Holds flint, flint lever and spark wheel on a lighter's deck. Datum: roller axis at the deck's top; x forward, z up.

- Wheel Ø5.8 x 4.4, from z 1.35, driven by a square on a Ø3.7 sleeve from below. The wheel must be in place before the block is lowered.
- Axle: Ø1.5 end from z 5.7 to 7, shoulder Ø2 below; side load 11 N.
- Flint 2.4 x 5, level at z 4, pressed forward on the wheel with up to 5.5 N; loaded from above.
- Lever 0.91 thick on a loose Ø1 x 4 pin at x −8.1, z −3. Its nose must stop short of the wheel.
- Deck pocket: x −10.05 to −5.35, 4.1 wide about y 0, 4.6 deep, corner radius 1.25. M1.6 thread at (−5.5, 5.75).
- Lid walls at y −2.84 and 8.7; ceiling z 12.2.
- 2,000 a year.

Everything here lines up on the wheel, so I mill one piece from C360 brass and chrome it.

Two arms form a gap 4.5 high, open at the front, so the wheel slides in before the block goes down over the square. The lower arm has a 3.9 hole for the sleeve. The upper has a 1.55 hole that steadies the axle, and its underside at z 5.8 keeps the shoulder down.

The flint lies in a 2.5 guide. A window above it, 5.35 long, lets a new one drop in level. A slit 1.15 wide, open at the rear, takes the lever; it ends 1.6 behind the wheel, which stops the nose before the teeth.

A leg 4 wide and 4.3 long drops into the pocket with 0.05 play a side. The pocket's walls shut in the lever pin, and one screw through a side lug holds the block down.

CAD program (FreeCAD, mm):

```python
"""Flint block. z 0 is the deck's top; the brief's datum, the roller axis, stands here at x 5.1, y -2.95."""

import FreeCAD as App
import Part
from FreeCAD import Vector
from math import acos, atan2, cos, degrees, radians, sin, sqrt

WIDTH = 20
THICK = 14
HINGE_X = -8
PIN_HOLE = 1.1
AXIS_X = 5.1  # one axis for roller and wheel, as far forward as the swinging lid allows
AXIS_Y = -2.95
JOURNAL_HOLE = 1.55
BLOCK_REAR, BLOCK_FRONT, BLOCK_H, BLOCK_R, BLOCK_EDGE = -4.9, 1.8, 7, 0.4, 0.2
BLOCK_T = 5.4
RIB_R, RIB_H, RIB_FILLET = 0.6, 5.9, 1.7  # upright rib at the block's rear, beside the lever
LOWER_ARM, UPPER_ARM, UPPER_R, TAPER_X = 1.3, 1.2, 1.7, 0.8
SLEEVE_HOLE, SLIT_W, SLIT_END = 3.9, 1.15, 0.6
WINDOW_X, WINDOW_W, WINDOW_R, GUIDE_X = 0.8, 3.4, 0.8, -4.55  # a new flint drops in level between these two ends
LEG_X = -0.3
LEG_T = 4
LEG_H = 4.3
LEG_R = 1.2
SCREW = (-0.4, 2.8)
LUG_R = 1.8
LUG_FILLET = 1.6
M16_CLEAR = 1.8
FLINT_BORE = 2.5
FLINT_Z = 4
PIVOT = (-3, -3)
GAP_H = BLOCK_H - UPPER_ARM - LOWER_ARM


def polar(start, length, angle):
    return start + Vector(length * cos(radians(angle)), length * sin(radians(angle)), 0)


def line(start, end):
    return Part.LineSegment(start, end).toShape()


def arc(start, middle, end):
    return Part.Arc(start, middle, end).toShape()


def prism(edges, height):
    return Part.Face(Part.Wire(edges)).extrude(Vector(0, 0, height))


def upright_edges(shape):
    return [e for e in shape.Edges if isinstance(e.Curve, Part.Line) and abs(e.Curve.Direction.z) > 0.999]


def round_rear(shape):
    """Round the two upright edges at the block's rear."""
    rear = [e for e in upright_edges(shape) if abs(e.CenterOfMass.x - BLOCK_REAR) < 1e-3]
    return shape.makeFillet(BLOCK_R, rear)


def through_hole(x, y, diameter):
    return Part.makeCylinder(diameter / 2, 2 * WIDTH, Vector(x, y, -WIDTH))


def upper_body():
    """Block with its tapered upper arm, full height."""
    half = BLOCK_T / 2
    root, nose = Vector(TAPER_X, AXIS_Y, 0), Vector(AXIS_X, AXIS_Y, 0)
    side = degrees(acos((half - UPPER_R) / (AXIS_X - TAPER_X)))
    p1 = Vector(BLOCK_REAR, AXIS_Y - half, 0)
    p2 = Vector(TAPER_X, AXIS_Y - half, 0)
    p3 = polar(root, half, -side)
    p4 = polar(nose, UPPER_R, -side)
    p5 = polar(nose, UPPER_R, side)
    p6 = polar(root, half, side)
    p7 = Vector(TAPER_X, AXIS_Y + half, 0)
    p8 = Vector(BLOCK_REAR, AXIS_Y + half, 0)
    body = prism(
        [
            line(p1, p2),
            arc(p2, polar(root, half, -(90 + side) / 2), p3),
            line(p3, p4),
            arc(p4, polar(nose, UPPER_R, 0), p5),
            line(p5, p6),
            arc(p6, polar(root, half, (90 + side) / 2), p7),
            line(p7, p8),
            line(p8, p1),
        ],
        BLOCK_H,
    )
    body = round_rear(body)
    top = [e for e in body.Edges if e.CenterOfMass.z > BLOCK_H - 1e-3]
    return body.makeChamfer(BLOCK_EDGE, top)


def rear_rib():
    """Round rib, blended into the block's rear face."""
    rib_y = AXIS_Y + BLOCK_T / 2 - RIB_R
    drop = sqrt((RIB_R + RIB_FILLET) ** 2 - RIB_FILLET**2)
    centre = Vector(BLOCK_REAR - RIB_FILLET, rib_y - drop, 0)
    swing = degrees(atan2(drop, RIB_FILLET))
    p1 = Vector(BLOCK_REAR, rib_y - drop, 0)
    p2 = polar(centre, RIB_FILLET, swing)
    p3 = Vector(BLOCK_REAR, rib_y + RIB_R, 0)
    p4 = Vector(BLOCK_REAR + 2 * RIB_R, rib_y + RIB_R, 0)
    p5 = Vector(BLOCK_REAR + 2 * RIB_R, rib_y - drop, 0)
    return prism(
        [
            arc(p1, polar(centre, RIB_FILLET, swing / 2), p2),
            arc(p2, Vector(BLOCK_REAR - RIB_R, rib_y, 0), p3),
            line(p3, p4),
            line(p4, p5),
            line(p5, p1),
        ],
        RIB_H,
    )


def lower_arm():
    """Lower arm with the screw lug."""
    half = BLOCK_T / 2
    lug = Part.makeBox(
        2 * LUG_R, SCREW[1] - AXIS_Y, LOWER_ARM, Vector(SCREW[0] - LUG_R, AXIS_Y, 0)
    ).fuse(Part.makeCylinder(LUG_R, LOWER_ARM, Vector(SCREW[0], SCREW[1], 0)))
    p1 = Vector(BLOCK_REAR, AXIS_Y - half, 0)
    p2 = Vector(AXIS_X, AXIS_Y - half, 0)
    p3 = Vector(AXIS_X, AXIS_Y + half, 0)
    p4 = Vector(BLOCK_REAR, AXIS_Y + half, 0)
    arm = prism(
        [
            line(p1, p2),
            arc(p2, Vector(AXIS_X + half, AXIS_Y, 0), p3),
            line(p3, p4),
            line(p4, p1),
        ],
        LOWER_ARM,
    )
    arm = round_rear(arm).fuse(lug).removeSplitter()
    corners = [
        e
        for e in upright_edges(arm)
        if abs(e.CenterOfMass.y - AXIS_Y - half) < 1e-3
        and abs(abs(e.CenterOfMass.x - SCREW[0]) - LUG_R) < 1e-3
    ]
    return arm.makeFillet(LUG_FILLET, corners)


# gap for the wheel
gap = Part.makeBox(WIDTH, THICK, GAP_H, Vector(BLOCK_FRONT, AXIS_Y - THICK / 2, LOWER_ARM))

leg = Part.makeBox(LEG_X - BLOCK_REAR, LEG_T, LEG_H, Vector(BLOCK_REAR, AXIS_Y - LEG_T / 2, -LEG_H))
leg = leg.makeFillet(LEG_R, upright_edges(leg))

# slit for the lever
slit = Part.makeBox(WIDTH, SLIT_W, WIDTH, Vector(SLIT_END - WIDTH, AXIS_Y - SLIT_W / 2, -WIDTH / 2))

# the flint is loaded here
window = Part.makeBox(
    WINDOW_X - HINGE_X, WINDOW_W, BLOCK_H, Vector(HINGE_X, AXIS_Y - WINDOW_W / 2, FLINT_Z)
)
window = window.makeFillet(WINDOW_R, upright_edges(window))

# flint guide
guide = Part.makeCylinder(FLINT_BORE / 2, WIDTH, Vector(GUIDE_X, AXIS_Y, FLINT_Z), Vector(1, 0, 0))

pivot = Part.makeCylinder(PIN_HOLE / 2, 2 * WIDTH, Vector(PIVOT[0], -WIDTH, PIVOT[1]), Vector(0, 1, 0))
journal = through_hole(AXIS_X, AXIS_Y, JOURNAL_HOLE)
sleeve = Part.makeCylinder(SLEEVE_HOLE / 2, LOWER_ARM, Vector(AXIS_X, AXIS_Y, 0))
screw = through_hole(SCREW[0], SCREW[1], M16_CLEAR)

result = upper_body().fuse(rear_rib()).removeSplitter().cut(gap)
result = result.fuse(lower_arm()).removeSplitter().fuse(leg).removeSplitter()
for tool in (slit, window, guide, pivot, journal, sleeve, screw):
    result = result.cut(tool)
result = result.removeSplitter()
Part.show(result)
```
